A solar panel on our rover tilts on two hinges, and each hinge needs an arm that carries one end of the panel. This is one hand of that arm; ten a year.

Measure u from the hinge axis down the panel. The panel, 3 mm thick and 0.49 kg, covers u -6 to 196 and is bonded on, and nothing may stand above the bonded face. A retaining clip is bonded on behind the panel's edge, at u 196 to 198. The hinge flap takes two M3 bolts at u 18, 5 mm either side of its middle.

Lowered, the arm rests on the end of a frame bar. Looking onto the panel with the hinge at the top, that bar's outer face is 13.5 mm to the left of the hinge's middle; the arm may pass it but must not rub. An inductive switch looks for metal at u 172. The hinge resists with 1 N m. Used outdoors.

The arm wants a flat face for the glue and some depth against bending, which is what an angle gives. I saw it from stock 25 × 25 × 2 mm 6063, 203 mm long, from u -2 to 201. It runs 3 mm past the clip, so the clip has a full seat.

One leg lies under the panel. The other hangs down outside the frame bar with a 0.5 mm gap, which puts the hinge's middle 13.5 + 0.5 + 2 = 16 mm from the angle's corner. The two bolt holes are therefore 11 and 21 mm from it.

They are countersunk from the bonded face, because the panel covers the heads. The sink is 1.7 mm deep and just fits the 2 mm leg. The flat leg also rests on the bar when lowered and gives the switch its metal at u 172, so neither needs an extra piece.

The part in OpenSCAD (millimetres):

```openscad
/* Rafter b. It lies upside down: the panel is bonded to its underside, z = 0, and +z points away from the panel. x = 0 lies over the hinge axis, and u runs along -x. */

$fn = 96;

CLEAR = 3.4; // M3
SINK = 6.8;
ANGLE = 25;
ANGLE_T = 2;
HINGE_SCREWS = [5, 18];
HINGE_INSET = 13.5;
RAFTER_U = [-2, 201];
RAFTER_GAP = 0.5;

hand = -1;
eps = 0.01;

// A countersunk hole up from the underside, z = 0.
module countersink(depth) {
    translate([0, 0, -eps]) {
        cylinder(h = (SINK - CLEAR) / 2 + eps, r1 = SINK / 2 + eps, r2 = CLEAR / 2);
        cylinder(h = depth + 2 * eps, d = CLEAR);
    }
}

// A stock angle along x, with its corner on the axis and its legs toward +y and +z.
module angle_section(wide, high, wall, x0, x1) {
    translate([x0, 0, 0])
        rotate([90, 0, 90])
            linear_extrude(height = x1 - x0)
                polygon([[0, 0], [wide, 0], [wide, wall], [wall, wall], [wall, high], [0, high]]);
}

difference() {
    angle_section(ANGLE, ANGLE, ANGLE_T, hand * RAFTER_U[1], hand * RAFTER_U[0]);

    for (s = [1, -1])
        translate([hand * HINGE_SCREWS[1], HINGE_INSET + ANGLE_T + RAFTER_GAP - s * HINGE_SCREWS[0], 0])
            countersink(ANGLE_T);
}
```
